- Passes the force of an adjusting screw to the coil spring that sets a compressor's opening pressure.
- Datum: the spring's upper end, z up. The spring is 32 mm outside, of 5 mm wire, and pushes with 520 N, rising to 845 N as the valve opens.
- An M10 set screw presses on the middle from above. It is turned under load when the pressure is set.
- Both are in a bonnet with a round room of 34 mm. The room's roof is at z = 10, and some height must stay free so that the screw can be backed off.
- The spring must stay central and not rub on the bonnet.
- The room is vented to the plant room's air. Yearly quantity: 3,000.

The screw pushes at one point and the spring needs an even ring, so a stiff disc goes between them. I turn it from brass bar, which needs no plating in the vented room.

The disc is 33.8 mm across. It covers the whole spring and leaves 0.1 mm all round in the bonnet. It is 5 mm thick, so 5 mm stay free under the roof for backing the screw off.

A pilot 21 mm across reaches 4 mm down into the spring. It has 0.5 mm of play all round, and there is 1 mm between spring and bonnet. But only the bonnet's wall holds the plate central, so the disc's own play adds up with the pilot's. With a disc of 33 mm that would be 0.5 + 0.5 = 1 mm, and the coils could rub on the wall. With 33.8 mm the spring can shift by 0.1 + 0.5 = 0.6 mm, and 0.4 mm stay free. The pilot also makes the middle 9 mm thick, where the screw presses.

So close a disc could catch or wedge askew as the bonnet comes down over it. Its upper edge is therefore bevelled, 2 mm high and 1 mm in. That leads it into the room and leaves a rim 3 mm high, which measures √(33.8² + 3²) = 33.9 mm from corner to corner, less than the room's 34 mm.

The weakest place is the middle, under the screw's flat end of 7 mm. As a round plate 9 mm thick, borne on the coil's mean circle of 27 mm, it bears 6 x 845 / (4π x 9²) x (1 + 1.33 x ln(27 / 7)) = 14 MPa. At the rim just outside the pilot, the spring's force acts 3 mm further out: 845 x 3 / (π x 21 x 5² / 6) = 9 MPa. Both are little for brass.

CAD program (build123d, mm):

```python
"""Spring plate."""

from build123d import *

ON_END = (Align.CENTER, Align.CENTER, Align.MIN)
PILOT_H = (5, 4)
PILOT_PLAY = 1
BONNET_ROOM_D = 34
SPRING_PLATE_T = 5
SPRING_PLATE_PLAY = 0.2  # in the bonnet's room, which keeps plate and spring central
SPRING_PLATE_LEAD = (2, 1)  # leads the plate into the room, and keeps it from wedging: length, rise
SPRING_PLATE_D = BONNET_ROOM_D - SPRING_PLATE_PLAY
PRESSURE_SPRING = (5, 32, 7, 71.3, 60)  # wire, outside, active coils, free length, fitted length; 520 N as fitted
PILOT_D = PRESSURE_SPRING[1] - 2 * PRESSURE_SPRING[0] - PILOT_PLAY


def barrel(d, low, high, mode=Mode.ADD, top_d=None):
    """Adds a round step about z to the piece that is being built, or bores one; with top_d it is a cone."""
    with Locations((0, 0, low)):
        if top_d is None:
            Cylinder(d / 2, high - low, align=ON_END, mode=mode)
        else:
            Cone(d / 2, top_d / 2, high - low, align=ON_END, mode=mode)


lead, rise = SPRING_PLATE_LEAD
with BuildPart() as plate:
    barrel(SPRING_PLATE_D, 0, SPRING_PLATE_T - lead)
    barrel(SPRING_PLATE_D, SPRING_PLATE_T - lead, SPRING_PLATE_T, top_d=SPRING_PLATE_D - 2 * rise)
    barrel(PILOT_D, -PILOT_H[1], 0)

result = plate.part
```
